Please design a plain removable cover for a service opening in the side of a rescue drone. We build 40 drones a year with one of these each.

Take the opening's centre as datum, on the wall's outer face. The opening is 60 x 30 mm with R4 corners. The flat face round it measures 82 x 42 mm, and the cover may fill it but not overhang. M3 threads lie at ±36 mm along and ±15.5 mm up. A foam ring, 3 mm wide, surrounds the opening in a recess and pushes back evenly when squeezed flush with the face. Behind the face 6 mm is free.

The cover meets rain and handling, and carries nothing. It must find its place by itself, since it is fitted on a hillside with cold hands.

The foam pushes on the cover between screws that are 72 mm apart, so a thin plate would bow there and leak. I keep the plate at 2 mm and give it a rim on the back, 4 mm deep and 1.5 mm thick, which stiffens it right beside the foam.

The same rim locates the cover. At 59.4 x 29.4 mm it enters the opening with 0.3 mm a side, so the screws meet their threads without searching.

The plate fills the 82 x 42 mm face. Its four holes are 3.4 mm, with 5 mm from their centres to the nearest edge. PA12 printed from powder is tough in the cold and needs no mould, which 40 a year would not repay.

CAD program (build123d, mm):

```python
"""Left cover."""

from build123d import *

def corners(x, y):
    """The four places (+-x, +-y)."""
    return [(x, y), (-x, y), (-x, -y), (x, -y)]


M3_CLEAR = 3.4
PRINT_PLAY = 0.3
BAY_OPENING = (60, 30)
BAY_R = 4
LIP_H = 4
COVER_W, COVER_H, COVER_T, COVER_SCREWS = 82, 42, 2, (36, 15.5)
DOWN = (Align.CENTER, Align.CENTER, Align.MAX)


def rounded_block(place, w, h, r, depth, mode=Mode.ADD):
    """A rounded rectangle extruded along the place's z."""
    with BuildSketch(Plane(place)) as outline:
        RectangleRounded(w, h, r)
    extrude(outline.sketch, amount=depth, mode=mode)


def sink(faces, d, depth):
    """Holes into faces, against their z."""
    with Locations(*faces):
        Cylinder(d / 2, depth, align=DOWN, mode=Mode.SUBTRACT)


def cover_plate(face, thickness):
    """The 82 x 42 plate with its four screw holes."""
    rounded_block(face, COVER_W, COVER_H, 1.5, thickness)
    sink([face * Pos(x, y, thickness) for x, y in corners(*COVER_SCREWS)], M3_CLEAR, thickness)


def cover_lip():
    """A rim that locates a cover in its bay and stiffens it against the gasket."""
    w, h = (size - 2 * PRINT_PLAY for size in BAY_OPENING)
    rounded_block(Pos(), w, h, BAY_R - PRINT_PLAY, -LIP_H)
    rounded_block(Pos(), w - 3, h - 3, BAY_R - PRINT_PLAY - 1.5, -LIP_H, Mode.SUBTRACT)


with BuildPart() as cover:
    cover_plate(Pos(), COVER_T)
    cover_lip()

result = cover.part
```
